Where a micro servo's lead leaves the case, something must hold it against tugs and keep the metal edge from chafing it, in grease and vibration. The lead is flat, three cores of 1.2 mm side by side, and will be bonded in. Taking the case's end face as zero, the wall is 0.6 mm thick with a notch 5.2 wide and 2.4 high; behind it is a pocket 6.9 wide and 4 high, and a circuit board starts 2.1 mm in. Two half shells close on the notch from above and below. Outside, 12 mm is free beyond the end face, and the lead must turn away within it; 10,000 a year.

NBR stands the grease and gives way when the shells close, so the grommet is compression moulded in it, with a side core for the lead's slot of 3.6 x 1.2 mm.

The neck is 5.2 mm wide but 2.8 high in a 2.4 mm notch. Closing the case squeezes it by 0.4 mm on to the lead.

A tug is taken by the inner flange, 6.8 x 4 mm and 1.2 thick. It stands 0.8 mm over the notch all round, against the back of the wall, and ends 0.3 mm short of the board.

Outside, a boot of 6.4 x 3.4 mm covers the notch's edges and carries the lead 2.3 mm away from the metal before it can bend. It tapers by 5 degrees and leaves 9.7 mm of the free room for the lead's bend.

CAD program (build123d, mm):

```python
"""Grommet. Its origin is where the lead passes the case's end face."""

from math import cos, radians
from typing import NamedTuple
from build123d import *

LENGTH = 23
OUTPUT_X = 5.8


class Teeth(NamedTuple):
    """A gear's involute teeth. Addendum and root fillet are in modules.

    Only the pitch radii count here: they place the servo's motor, and with it the back of the case's end wall.
    """
    module: float
    count: int
    shift: float
    pressure_angle: float
    backlash: float = 0
    addendum: float = 0.9
    root_fillet: float = 0.35

    @property
    def pitch_r(self):
        return self.module * self.count / 2

    @property
    def base_r(self):
        return self.pitch_r * cos(radians(self.pressure_angle))

    @property
    def tip_r(self):
        return self.pitch_r + self.module * (self.addendum + self.shift)

    @property
    def root_r(self):
        return self.tip_r - self.module * (2 * self.addendum + 0.25)


def pair(module, pinion_count, wheel_count, shift, pressure_angle, backlash):
    """A pinion that is shifted outward, and its wheel, whose teeth give up the backlash."""
    return Teeth(module, pinion_count, shift, pressure_angle), Teeth(module, wheel_count, -shift, pressure_angle, backlash)


FAST, LOADED = (0.45, 20), (0.3, 25)  # shift and pressure angle
BACKLASH, MOTOR_BACKLASH = 0.02, 0.05
MOTOR_PINION, WHEEL_1 = pair(0.2, 9, 40, *FAST, MOTOR_BACKLASH)
PINION_3, OUTPUT_WHEEL = pair(0.3, 10, 32, *LOADED, BACKLASH)
MIDDLE_X = OUTPUT_X - OUTPUT_WHEEL.pitch_r - PINION_3.pitch_r
MOTOR_X = MIDDLE_X - WHEEL_1.pitch_r - MOTOR_PINION.pitch_r
TRAY_PITCH = -2 * MOTOR_X
TRAY_D = 11
CORE_D = 1.2
BOOT_W, BOOT_H, BOOT_L, BOOT_R, BOOT_DRAFT = 6.4, 3.4, 2.3, 0.6, 5
NOTCH_W, NOTCH_H, SQUEEZE = 5.2, 2.4, 0.4  # closing the case squeezes the grommet on to the lead
LIP, FLANGE_T, FLANGE_R = 0.8, 1.2, 0.4  # the grommet's flange stands out by the lip all round the notch
FLANGE_W, FLANGE_H, FLANGE_FACE = NOTCH_W + 2 * LIP, NOTCH_H + 2 * LIP, (TRAY_PITCH + TRAY_D) / 2
FLANGE_X = FLANGE_FACE - FLANGE_T

with BuildPart() as grommet:
    with BuildSketch(Plane.YZ):
        RectangleRounded(BOOT_W, BOOT_H, BOOT_R)
    extrude(amount=BOOT_L, taper=BOOT_DRAFT)
    # Neck and inner flange
    with BuildSketch(Plane.YZ):
        Rectangle(NOTCH_W, NOTCH_H + SQUEEZE)
    extrude(amount=FLANGE_X - LENGTH / 2)
    with BuildSketch():
        with Locations((FLANGE_X - LENGTH / 2, 0)):
            RectangleRounded(FLANGE_T, FLANGE_W, FLANGE_R, align=(Align.MIN, Align.CENTER))
    extrude(amount=FLANGE_H / 2, both=True)
    with BuildSketch(Plane.YZ):
        SlotCenterToCenter(2 * CORE_D, CORE_D)
    extrude(amount=LENGTH, both=True, mode=Mode.SUBTRACT)

result = grommet.part
```
